Design the foot of a walking exoskeleton: the rigid piece under the wearer's shoe.

Datum: the floor below the ankle axis; X forward, Z up. Shoes are up to 110 mm wide at the ball and 85 mm at the heel. A 2 mm tread goes underneath.

A steel post carries the foot from its outer side, left or right. Its flat pad bears on a face 54 mm from the centre line, from X −26 to 26 and Z 9 to 39. Its four M5 screws, at X ±18 and Z 17 and 31, reach 8 mm in. A 38 mm strap crosses the foot at X 82. A thin sensor film, curled up, leaves at the heel. A guard outside the heel takes two M3 screws at Z 28, 8 mm either side of centre.

The worst load is 1,000 N upward at X 110 on the centre line, held only by the post. Keep within 280 × 130 mm. Twenty a year.

The load bends the sole lengthwise about the post: 1,000 N × 110 mm = 110 N m. As the post is on one side, the load also bends the sole across: 1,000 N × 54 mm = 54 N m. I mill sole and wall from one piece of 7075-T6, so no joint lies between them. The estimated stress is 190 MPa, against a yield of 503; a load test must confirm it.

The sole is 5 mm thick and 258 mm long, 108 mm wide at the heel and 122 at the ball. A 3 mm wall, 32 mm high, stiffens it and keeps the shoe in place. It leaves 116 mm at the ball and curves down near X 112, so the toe is open.

At the post the wall thickens inward to 8 mm, the screws' full reach, and 92 mm remains for the shoe. Both sides are thickened and threaded, so one plate serves either foot.

Each wall has a 44 × 6 mm strap slot. A 12 × 5.5 mm slot at the heel passes the film, under two M3 threads. The wall's root has a 2.3 mm radius against cracking.

CAD program (CadQuery, mm):

```python
"""Sole plate. Sole and heel wall in one piece."""

import cadquery as cq
from math import radians, tan

STRAP_SLOT = (44, 6)
STIRRUP_SCREWS = [(x, z) for x in (-18, 18) for z in (17, 31)]
FOOT_W, HEEL_X, TOE_X, WALL_END, WALL_END_R, WALL_FOOT_R, HEEL_R = 108, -68, 190, 112, 6, 14, 41
BALL_W, FLARE = 122, (32, 52)  # 116 between the walls at the ball, for shoes to EU 44
TREAD_T = 2
SOLE_T = 5
WALL_T = 3
WALL_H = 32
WALL_BOSS, WALL_ROOT_R = (50, 8), 2.286
SOLE_TOP = TREAD_T + SOLE_T
FOOT_STRAP_X = 82
FOOT_STRAP_Z = 30
TAIL_SLOT = (12, 5.5)
GUARD_SCREWS = [(-8, 28), (8, 28)]


def sole_outline(inset=0):
    edge = [(HEEL_X, FOOT_W / 2), (FLARE[0], FOOT_W / 2), (FLARE[1], BALL_W / 2), (TOE_X, BALL_W / 2)]
    points = [(x, -y) for x, y in edge] + edge[::-1]
    outline = cq.Wire.makePolygon([cq.Vector(x, y, 0) for x, y in points], close=True)
    for xs, r in ((FLARE, 30), ((HEEL_X,), HEEL_R), ((TOE_X,), BALL_W / 2 - 2)):
        outline = outline.fillet2D(r, [v for v in outline.Vertices() if any(abs(v.X - x) < 1e-6 for x in xs)])
    if inset:
        outline = outline.offset2D(-inset)[0]
    return cq.Workplane("XY").add(outline).toPending()


def shoe_room():
    """What is milled away above the sole: all but the wall, with a boss for the steel post (stirrup) on each side."""
    boss_t = WALL_BOSS[1] + (BALL_W - FOOT_W) / 2
    inner, outer = WALL_BOSS[0] / 2, WALL_BOSS[0] / 2 + boss_t / tan(radians(18))
    boss = (
        cq.Workplane("XY")
        .polyline([(-outer, BALL_W / 2), (-inner, BALL_W / 2 - boss_t), (inner, BALL_W / 2 - boss_t), (outer, BALL_W / 2)])
        .close()
        .extrude(WALL_H)
    )
    toe_x = WALL_END + WALL_FOOT_R
    toe = (
        cq.Workplane("XY")
        .box(TOE_X - WALL_END, BALL_W + 24, WALL_H, centered=(False, True, False))
        .edges("|Z")
        .fillet(10)
        .translate((toe_x, 0, 0))
    )
    return (
        sole_outline(WALL_T)
        .extrude(WALL_H)
        .cut(boss)
        .cut(boss.mirror("XZ"))
        .edges("|Z")
        .filter(lambda e: HEEL_X + 8 < e.Center().x < WALL_END)  # both ends of each boss
        .fillet(10)
        .union(toe)
        .edges("|Z")
        .filter(lambda e: abs(e.Center().x - toe_x) < 0.01 and abs(e.Center().y) < BALL_W / 2)
        .fillet(1)
        .faces("<Z")
        .edges()
        .fillet(WALL_ROOT_R)
        .translate((0, 0, SOLE_TOP))
    )


def wall_end():
    """What is cut from the wall's front end, so that it runs out into the toe without a notch."""
    top, reach = SOLE_TOP + WALL_H, 2 * WALL_FOOT_R
    return (
        cq.Workplane("XZ")
        .moveTo(WALL_END + WALL_FOOT_R, SOLE_TOP)
        .lineTo(WALL_END + reach, SOLE_TOP)
        .lineTo(WALL_END + reach, top + 10)
        .lineTo(WALL_END - reach / 2, top + 10)
        .lineTo(WALL_END - reach / 2, top)
        .lineTo(WALL_END - WALL_END_R, top)
        .tangentArcPoint((WALL_END, top - WALL_END_R), relative=False)
        .lineTo(WALL_END, SOLE_TOP + WALL_FOOT_R)
        .tangentArcPoint((WALL_END + WALL_FOOT_R, SOLE_TOP), relative=False)
        .close()
        .extrude(FOOT_W, both=True)
    )


foot_strap_slot = (
    cq.Workplane("XY")
    .box(STRAP_SLOT[0], 2 * FOOT_W, STRAP_SLOT[1])
    .edges("|Y")
    .fillet(2.8)
    .translate((FOOT_STRAP_X, 0, FOOT_STRAP_Z))
)

tail_slot = (
    cq.Workplane("XY")
    .box(WALL_T + WALL_ROOT_R + 1, *TAIL_SLOT, centered=(False, True, False))
    .edges("|X")
    .fillet(2.5)
    .translate((HEEL_X, 0, SOLE_TOP))
)

stirrup_holes = cq.Workplane("XZ").pushPoints(STIRRUP_SCREWS).circle(5 / 2).extrude(FOOT_W, both=True)
guard_holes = cq.Workplane("YZ", origin=(HEEL_X, 0, 0)).pushPoints(GUARD_SCREWS).circle(3 / 2).extrude(WALL_T)

result = (
    sole_outline()
    .extrude(SOLE_T + WALL_H)
    .translate((0, 0, TREAD_T))
    .cut(shoe_room())
    .cut(wall_end())
    .cut(foot_strap_slot)
    .cut(tail_slot)
    .cut(stirrup_holes)
    .cut(guard_holes)
)
```
